A 1.2 kg servo motor in a robot's elbow sits on a steel plate, 4.76 mm thick, which rests against two cast aluminium ears. The part wanted clamps that plate to one ear, and there are two ears, so 800 a year. The ears are 11 mm thick and 9 wide, can be tapped through, and stand 36 mm to each side of the motor's axis and 14 below it. The plate is slotted and slides 1.5 mm up or down to tension a belt, which pulls it upward with up to 200 N. A hard washer 0.8 mm thick bridges each slot. The fitter reaches the joint only from straight in front, with a long driver. The motor itself is held to the plate by M4 socket screws.

Friction alone keeps the belt tight, because the slots let the plate move. An M4 screw tightened to 3 N m clamps with about 3 / (0.2 × 0.004) = 3,750 N. Two of them hold 2 × 3,750 × 0.15 = 1,100 N against the belt's 200.

M4 also leaves 2.5 mm of aluminium on each side of the thread in a 9 mm ear, and takes the same 3 mm key as the motor's screws.

The length follows from the stack. Plate and washer use 5.56 mm, so a 16 mm screw puts 10.4 mm of thread into the ear. That is 2.6 diameters, good for aluminium that is retightened at every belt change, and the tip stays inside the 11 mm.

I choose a standard ISO 4762 cap screw. Its deep hexagon socket holds a long driver from the front, and its 7 mm head sits well on the washer. It is cold headed with a rolled thread, and bought.

The model, in CadQuery:

```python
"""J4 plate screw, the left one of the two, at its place in the robot.

The origin is on the floor, on the robot's upright first axis; x points forward, y left and z up. The screw's head faces +x.
"""

import math
import cadquery as cq

J2_FORWARD, J2_HEIGHT = 130, 450
UPPER_ARM = 565
ELBOW_OFFSET = 65
J4_PARTING = 270  # from J3
J4 = cq.Vector(J2_FORWARD + J4_PARTING, 0, J2_HEIGHT + UPPER_ARM + ELBOW_OFFSET)

size, length = 4, 16
pitch, head, key = 0.7, 7, 3
washer = 0.8  # ISO 7089: thickness


def belt_centres(pitch, small, large, teeth):
    free = pitch * (teeth - (small + large) / 2) / 4
    return free + math.sqrt(free**2 - (pitch / math.pi * (large - small)) ** 2 / 8)


J4_EARS = -62
J4_BELT_CENTRES = belt_centres(3, 35, 56, 92)
J4_PLATE = 4.76
J4_EAR, J4_EAR_DROP = 36, 14  # the screws, beside and under the motor's axis

seat = J4 + cq.Vector(J4_EARS + J4_PLATE + washer, J4_EAR, -J4_BELT_CENTRES - J4_EAR_DROP)

# Half the section of the screw: (x, radius)
screw = (
    cq.Workplane("XY", origin=seat.toTuple())
    .polyline([
        (-length, 0),
        (-length, size / 2 - 0.6 * pitch),
        (0.6 * pitch - length, size / 2),
        (0, size / 2),
        (0, head / 2),
        (0.9 * size, head / 2),
        (size, 0.45 * head),
        (size, 0),
    ])
    .close()
    .revolve(360, (0, 0), (1, 0))
)

socket = (
    cq.Workplane(cq.Plane(origin=(seat + cq.Vector(size, 0, 0)).toTuple(), xDir=(0, 0, 1), normal=(1, 0, 0)))
    .polygon(6, key / math.cos(math.radians(30)))
    .extrude(-0.55 * size)
)

result = screw.cut(socket)
```
